Design the fixed middle piece of a gas adapter, 5,000 a year, which takes a 6.35 ±0.13 mm tube at one end and is butt welded at the other to a tail 7.4 mm outside and 4.6 inside. Measured from the tube nut's outer end when finger tight, the nut is 12.7 mm long with a 7/16-20 UNF thread, the sealing ferrule's nose tip is at 9.1 mm (7.3 mm across, 13° taper), and the tube must stop at 15.2. Tightening moves the nut 1.59 mm further on with about 13 N·m, none of which may pass through the weld.

A loose nut, 20.6 mm long with a 9.1 mm bore, rides on the welded stem. It must stop against this piece, yet slide back far enough to leave the gland's tip, 15.2 mm beyond the weld, at least 3 mm clear. Gas is at 300 bar, or 200 bar at 450 °C, and the bore needs Ra 0.4 µm.

The weld calls for low-carbon 316L. I turn the piece from bar, with thread, cone and socket in one chucking so that they share an axis, then mill the flats, hone the bore and electropolish.

The cone stands at 20° and opens to 8.4 mm. The 7.3 mm nose enters 1.5 mm before touching and has 1.1 mm of cone left to close on. That puts my end face 7.6 mm inside the nut, so a 7.6 mm socket stops the tube at 15.2.

A 9.3 mm neck lets the threading tool run out and leaves 1.4 mm of wall round the 6.5 mm socket, stressed to 102 MPa at 300 bar. The 12.7 mm hexagon takes the tightening torque before it reaches the weld. It starts 10.5 mm from the end, so 3.8 mm remains to the tightened nut. It also stops the loose nut, and the 9.8 mm stub behind it leaves the gland's tip 4.4 mm clear.

The part in build123d (millimetres):

```python
"""Body. z runs from its tube-end face, 7.6 from the tube nut's outer end when finger tight, towards the weld."""

from math import radians, tan
from build123d import *

TUBE_BORE = 6.5  # in ferrules and socket: takes 1/4 inch tube to ASTM A269, 6.35 +-0.13
STEM_D = 7.4  # the body's stub and the gland's tail, welded end to end
BORE = 4.6  # gas passage
BREAK = 0.2
ROOT_R = 0.3
BODY_CHAMFER = 15
PORT_THREAD = 11.11
PORT_THREAD_L = 7.4
BODY_NECK_D, BODY_NECK_R = 9.3, 0.6
BODY_AF, BODY_CORNERS, BODY_HEX_Z, BODY_HEX_L = 12.7, 14.5, 10.5, 6.2
STUB_L = 9.8
SOCKET_L = 7.6  # the tube stops 15.2 from the nut's end
CONE_D, CONE_ANGLE = 8.4, 20


def slope(angle):
    return tan(radians(angle))


def cone_length(large, small, angle):
    return (large - small) / 2 / slope(angle)


BODY_HEX_END = BODY_HEX_Z + BODY_HEX_L
BODY_L = BODY_HEX_END + STUB_L


def section(*points):
    """A half section to revolve, from corners given as (diameter, z)."""
    with BuildSketch(Plane.XZ, mode=Mode.PRIVATE) as half:
        Polygon(*[(d / 2, z) for d, z in points], align=None)
    return half.sketch


def rims(piece, *places):
    """The circular edges at each (diameter, z)."""
    circles = piece.edges().filter_by(GeomType.CIRCLE)
    return [e for e in circles for d, z in places if abs(2 * e.radius - d) + abs(e.arc_center.Z - z) < 1e-4]


def hexagon(af, corners, z0, z1, angle):
    """A hexagon with its corners turned off, and chamfered at both ends."""
    face = af - BREAK
    drop = (corners - face) / 2 * slope(angle)
    with BuildPart(mode=Mode.PRIVATE) as bar:
        with BuildSketch(Plane.XY.offset(z0)):
            RegularPolygon(af / 2, 6, major_radius=False, rotation=30)
        extrude(amount=z1 - z0)
        revolve(section((0, z0), (face, z0), (corners, z0 + drop), (corners, z1 - drop), (face, z1), (0, z1)), Axis.Z, mode=Mode.INTERSECT)
    return bar.part


lead = cone_length(PORT_THREAD, BODY_NECK_D, 45)
with BuildPart() as body:
    add(hexagon(BODY_AF, BODY_CORNERS, BODY_HEX_Z, BODY_HEX_END, BODY_CHAMFER))
    revolve(section((0, 0), (BODY_NECK_D, 0), (PORT_THREAD, lead), (PORT_THREAD, PORT_THREAD_L - lead), (BODY_NECK_D, PORT_THREAD_L),
                    (BODY_NECK_D, BODY_HEX_END), (STEM_D, BODY_HEX_END), (STEM_D, BODY_L), (0, BODY_L)), Axis.Z)
    fillet(rims(body, (BODY_NECK_D, BODY_HEX_Z)), BODY_NECK_R)
    fillet(rims(body, (STEM_D, BODY_HEX_END)), ROOT_R)
    revolve(section((0, 0), (CONE_D, 0), (TUBE_BORE, cone_length(CONE_D, TUBE_BORE, CONE_ANGLE)), (TUBE_BORE, SOCKET_L),
                    (BORE, SOCKET_L), (BORE, BODY_L), (0, BODY_L)), Axis.Z, mode=Mode.SUBTRACT)  # cone, socket, tube stop, bore

result = body.part
```
